This frame holds one line roller above a flexible fishing rod and is bound to the rod with thread at both ends. The datum is the rod's top surface under the roller; the rod with its thread underlay is 13.4 mm across at one station and 11.5 mm at the other. The roller, 12.75 mm across and 11 mm wide with 0.4 mm of end play, turns 22.5 mm above the datum. A cap on each side has a 12.96 mm spigot, 1.8 mm long, and a 15 mm flange. At 74 N of line pull the rod bends to a radius of about 0.5 m; at 222 N the line presses the roller down with about 115 N. Side knocks reach 100 N, in salt spray. Slack line must stay captive. 600 a year.

The rod's bending is harder on this frame than the line is. Over the 92 mm from toe to toe, a 0.5 m radius bows the rod by about 2 mm, so the frame must give. The legs are about 1.5 mm thick, and the feet thin from 2.4 mm at the heel to 0.6 mm at the toe. Heels are rounded to 4.5 mm above and 6 mm below.

It is milled from 7075 plate, because the flexing legs need its high yield strength, then tumbled and anodised. For salt, order the T7351 temper.

Roller, play and two spigots set the width: 11.4 + 3.6 = 15 mm. A 13 mm bore takes the caps. A 10 mm channel lets the line through and leaves cheeks that overlap the roller's rims. A thin bridge ahead of the roller holds slack line. The hollow sole has an 8 mm radius, larger than either station's, so one frame fits both.

CAD program (FreeCAD, mm):

```python
"""Tall frame."""

import math

import FreeCAD as App
import Part
from FreeCAD import Vector

FRAME_W, CHANNEL_W = 15, 10
SMALL_BORE = 13
SOLE, TOE_H = -0.5, 0.6  # heights of the feet's lower edges and of the toes' tops
HOOP_X, LEG_T = 16, 1.5
HEEL_R, HEEL_UNDER_R = 4.5, 6  # above and below: the legs sweep into the feet, clear of the underwrap
PAST = 80  # beyond every toe

X, Y, Z = Vector(1, 0, 0), Vector(0, 1, 0), Vector(0, 0, 1)


def single_guide(h, belly, heel, heel_h, rear_toe, front_toe, foot_w, sole_r, waist):
    """Sizes of a single-roller frame whose roller stands h above the sole."""
    front, ankle = HOOP_X + LEG_T, HOOP_X - 1  # the front leg leans back to its heel
    return dict(
        rollers=[(0, h)], bore=SMALL_BORE, channel=(h - 2, h + 7), bridge=7, sole_r=sole_r,
        side=[(rear_toe, SOLE), (rear_toe, TOE_H), (heel, heel_h, HEEL_R), (-11, h - 7, 6), (-8, h + 7, 18),
              (15.3, h + 16.8, 4), (front, h + 1, 30), (ankle, heel_h, HEEL_R), (front_toe, TOE_H), (front_toe, SOLE),
              (ankle - 2, SOLE, HEEL_UNDER_R), (HOOP_X, h + 1, 27), (14, h + 14.5, 2.3), (8, h + 12.1, 2.1), (9.5, h + 1, 9.5),
              (9.5, belly[1], 8), (*belly, 2.1), (heel + 1, SOLE, HEEL_UNDER_R)],
        front=[(foot_w / 2, SOLE - 1), (foot_w / 2, 4.2, 3.2), (FRAME_W / 2, *waist), (FRAME_W / 2, h + 15.5, 6), (0, h + 15.5)])


TALL = single_guide(h=22.5, belly=(-11.3, 12.5), heel=-19, heel_h=2.4, rear_toe=-46, front_toe=46, foot_w=8, sole_r=8, waist=(8, 4))


def outline(corners, across):
    """An upright face through the corners, each rounded to its own radius; across is its level axis."""
    points = [across * c[0] + Z * c[1] for c in corners]
    turns = []  # each corner's point, or the start, middle and end of its arc
    for i, (point, corner) in enumerate(zip(points, corners)):
        if len(corner) == 2:
            turns.append([point])
            continue
        radius = corner[2]
        back = (points[i - 1] - point).normalize()
        ahead = (points[(i + 1) % len(points)] - point).normalize()
        inward = (back + ahead).normalize()
        half_angle = back.getAngle(ahead) / 2
        reach = radius / math.tan(half_angle)
        turns.append([
            point + back * reach,
            point + inward * (radius / math.sin(half_angle) - radius),
            point + ahead * reach,
        ])
    edges = []
    for turn, following in zip(turns, turns[1:] + turns[:1]):
        if len(turn) == 3:
            edges.append(Part.Arc(*turn).toShape())
        edges.append(Part.LineSegment(turn[-1], following[0]).toShape())
    return Part.Face(Part.Wire(edges))


def slot(a, b, side):
    """A slot's face around the end centres a and b; side reaches from its midline to its edge."""
    tip = (b - a).normalize() * side.Length
    edges = [
        Part.LineSegment(a + side, b + side),
        Part.Arc(b + side, b + tip, b - side),
        Part.LineSegment(b - side, a - side),
        Part.Arc(a - side, a - tip, a + side),
    ]
    return Part.Face(Part.Wire([e.toShape() for e in edges]))


def extrude_both(face, reach):
    """The face extruded by the vector reach and as far the other way."""
    return face.translated(reach * -1).extrude(reach * 2)


def frame_body(g):
    """The side outline, trimmed to the front outline, with the rollers' bores and the line's channel."""
    half = [c for c in g["front"] if c[0]]
    side = extrude_both(outline(g["side"], X), Y * FRAME_W)
    front = extrude_both(outline(half + [(-y, *rest) for y, *rest in half[::-1]], Y), X * PAST)
    body = side.common(front)
    for x, z in g["rollers"]:
        body = body.cut(Part.makeCylinder(g["bore"] / 2, 2 * FRAME_W, Vector(x, -FRAME_W, z), Y))
    low, high = g["channel"]
    edge = Y * (CHANNEL_W / 2)
    channel = extrude_both(slot(Z * low, Z * high, edge), X * PAST)
    end = g["bridge"] - CHANNEL_W / 2
    # open on top, as far as the bridge
    top = slot(Vector(-PAST, 0, high), Vector(end, 0, high), edge).extrude(Z * PAST)
    return body.cut(channel).cut(top)


g = TALL

body = frame_body(g)
# hollow sole
sole = Part.makeCylinder(g["sole_r"], 2 * PAST, Vector(PAST, 0, -g["sole_r"]), Vector(-1, 0, 0))

result = body.cut(sole).removeSplitter()
Part.show(result)
```
